A robot's door controller has to know when a leaf is fully shut or fully open. Two of these parts on each door shaft work one roller switch apiece.

- Shaft end: 6 mm round, 14 mm long, shared by both parts. It turns through 100°.
- Switches are stacked 5.8 mm apart along the shaft; their bodies begin 15 mm from its axis.
- Roller: 3.6 mm in diameter. Its centre is 11.3 mm from the axis when free and 13.1 mm when the switch is pressed.
- A switch must change within about 2° of the leaf's end position, though leaves differ from robot to robot. Each part is therefore set on its own during assembly, and must then stay put.
- 24,000 a year.

A round body of 9.4 mm radius stays just clear of the free roller, which reaches in to 9.5 mm. One lobe rises to about 12 mm, enough to press the switch and still 3 mm short of its body.

Accuracy comes from the flank, not the tip. The roller stands on a steep, straight flank that lifts it 0.2 mm for each degree, so 2° moves it 0.4 mm and the switch changes sharply.

The bore is a plain 6.06 mm, so the cam turns freely to any angle and is then locked by an M3 set screw opposite the lobe. The body's radius gives that screw 6.4 mm of depth, so it sinks in fully. At 5.6 mm high, two cams fit the shaft end and each meets only its own roller.

With 24,000 a year, pressing and sintering forms the profile and bore at once. The thread is tapped afterwards, and tumbling smooths the track.

The model, in OpenSCAD:

```openscad
// Door cam. Works one switch. It is turned on the shaft until the switch lets go 2 degrees from the leaf's end position, and locked by its set screw.

$fn = 96;

PINION_PLAY = 0.06;
STUB_D = 6;
CAM_R = 9.4;
CAM_H = 5.6;
LOBE_TIP = [12, 1.2];
LOBE_FLANK = 55;  // the roller stands on the flank, which lifts it 0.2 for each degree of the leaf
eps = 0.01;

function heading(bearing) = [cos(bearing), sin(bearing)];

// A plan's left half, completed by its mirror image.
function both_sides(points) = concat(
    points,
    [for (i = [len(points) - 1 : -1 : 0]) [points[i][0], -points[i][1]]]
);

module lobe() {
    foot = LOBE_TIP + heading(LOBE_FLANK + 90) * 7;
    offset(r = 0.6) offset(delta = -0.6)
        polygon(both_sides([LOBE_TIP, foot]));
}

module cam_section() {
    offset(r = -1.5) offset(delta = 1.5) {
        circle(CAM_R);
        lobe();
    }
}

difference() {
    linear_extrude(CAM_H) cam_section();
    translate([0, 0, -eps])
        cylinder(d = STUB_D + PINION_PLAY, h = CAM_H + 2 * eps);
    translate([0, 0, CAM_H / 2])
        rotate([0, -90, 0])
            cylinder(d = 3, h = CAM_R + 1);
}
```
